Design the slide that carries a router's spindle up and down; 300 a year. Datum: the plane of the rail blocks' tops, midway between the rails, at the lower blocks.

Four blocks lie 52 mm to each side, at heights 0 and 70, each with M4 threads 26 square. The ball nut's housing ends in the same plane at height 8, with M5 threads 38 x 24. The spindle's plate stands 26 in front, and is held by M8 screws at 48 to each side, heights 0 and 24, and M6 at 28, height -23. A 4 mm oil tube passes at 29 right, height 33.

Folded covers close the front between 13 and 21.5, below -32 and above 48. Side covers stand 153.6 apart, with lips 140 apart in front. Buffers 333 apart must allow 200 of stroke, the lower one meeting the slide at -32. The cutter, 313 below the datum and 104 in front, takes 200 N sideways. The drive stalls at 2,480 N.

Two planes have to be joined: the blocks' tops, and the spindle plate 26 mm ahead, past the folded covers. So the slide is a plate with a boss, milled from one piece of 6061-T6.

The plate is 144 x 133 x 12 mm. Its height is what the buffers leave after the stroke, and its 12 mm stay 1 mm behind the folds. The boss, 116 x 80 x 14, comes out between the two covers and clears the side lips by 12 mm each.

At the cutter 200 N acts 383 mm below the upper blocks. Over 70 mm that puts about 1.1 kN on the lower pair, 550 N a block. The M4 heads are sunk until 6 mm of metal is left, so that short screws reach the blocks through the boss too. The M8 threads are 17 mm deep and the M6 16, in the boss's full 26 mm. A 4.5 mm hole lets the oil tube through.

The model, in CadQuery:

```python
"""Z slider. Stands on the four Z blocks; its boss reaches out between the bellows.

The origin lies on the boss's front face, at the lower edge; y runs back to the blocks and z up.
The brief's datum is at (0, 26, 32).
"""

import cadquery as cq

SLIDER_W, SLIDER_H, SLIDER_T, BOSS_W, BOSS_H, BOSS_T = 144, 133, 12, 116, 80, 14
Z_BLOCKS = (32, 102)
Z_NUT_RISE = 40
Z_PLATE_SCREWS, Z_PLATE_RISE = (96, 24), 44
THROUGH_BOLTS = 56
THROUGH_RISE = 9
OIL_LINE_X = 29
OIL_LINE_D = 4
Z_RAIL_SCREW, Z_RAIL_HOLES, Z_RAIL_SPAN = 4, (26, 26), 104
Z_NUT_FLANGE_T = 10
Z_HOUSING_L = 40
HOUSING_SCREWS = {"Y": (8, 76, 24), "X": (6, 46, 28), "Z": (5, 38, 24)}  # thread, pitch across and along
PITCH = {3: 0.5, 4: 0.7, 5: 0.8, 6: 1, 8: 1.25, 10: 1.5, 12: 1, 16: 2}  # M12 is a fine thread
CORE = {3: 2.5, 4: 3.3, 5: 4.2, 6: 5, 8: 6.8, 10: 8.5, 12: 11, 16: 14}
CLEAR = {3: 3.4, 4: 4.5, 5: 5.5, 6: 6.6, 8: 9, 10: 11}
COUNTERBORE = {3: 6, 4: 8, 5: 9.5, 6: 11, 8: 14.5, 10: 17.5}


def row(pitch, count=2, middle=0):
    return [middle + pitch * (k - (count - 1) / 2) for k in range(count)]


def grid(across, along, middle=(0, 0)):
    return [(u, v) for u in row(across, 2, middle[0]) for v in row(along, 2, middle[1])]


SLIDER_D = BOSS_T + SLIDER_T
SLIDER_SEAT = 6  # metal under the heads of the blocks' screws
SLIDER_BLOCK_HOLES = [p for u in row(Z_RAIL_SPAN) for v in Z_BLOCKS for p in grid(*Z_RAIL_HOLES, (u, v))]
SLIDER_NUT_HOLES = grid(*HOUSING_SCREWS["Z"][1:], (0, Z_NUT_RISE))
OIL_RISE = Z_NUT_RISE + (Z_HOUSING_L + Z_NUT_FLANGE_T) / 2  # level with the port in the Z nut's flange
PLATE_HOLES = grid(*Z_PLATE_SCREWS, (0, Z_PLATE_RISE))
THROUGH_HOLES = [(x, THROUGH_RISE) for x in row(THROUGH_BOLTS)]

plate = (
    cq.Workplane("XY")
    .box(SLIDER_W, SLIDER_T, SLIDER_H, centered=(True, False, False))
    .translate((0, BOSS_T, 0))
)
boss = cq.Workplane("XY").box(BOSS_W, BOSS_T, BOSS_H, centered=(True, False, False))

# All holes are drilled from the boss's front face towards the blocks
slider = (
    plate.union(boss)
    .copyWorkplane(cq.Workplane("XZ"))
    .pushPoints(SLIDER_BLOCK_HOLES)
    .cboreHole(CLEAR[Z_RAIL_SCREW], COUNTERBORE[Z_RAIL_SCREW], SLIDER_D - SLIDER_SEAT)
    .pushPoints(SLIDER_NUT_HOLES)
    .cboreHole(CLEAR[5], COUNTERBORE[5], 8.5)
    .pushPoints([(OIL_LINE_X, OIL_RISE)])
    .hole(CLEAR[OIL_LINE_D])
    # tapped holes: thread, then the core drill's run-out
    .pushPoints(PLATE_HOLES)
    .hole(8, 17)
    .pushPoints(PLATE_HOLES)
    .hole(CORE[8], 17 + 3 * PITCH[8])
    .pushPoints(THROUGH_HOLES)
    .hole(6, 16)
    .pushPoints(THROUGH_HOLES)
    .hole(CORE[6], 16 + 3 * PITCH[6])
)

result = slider
```
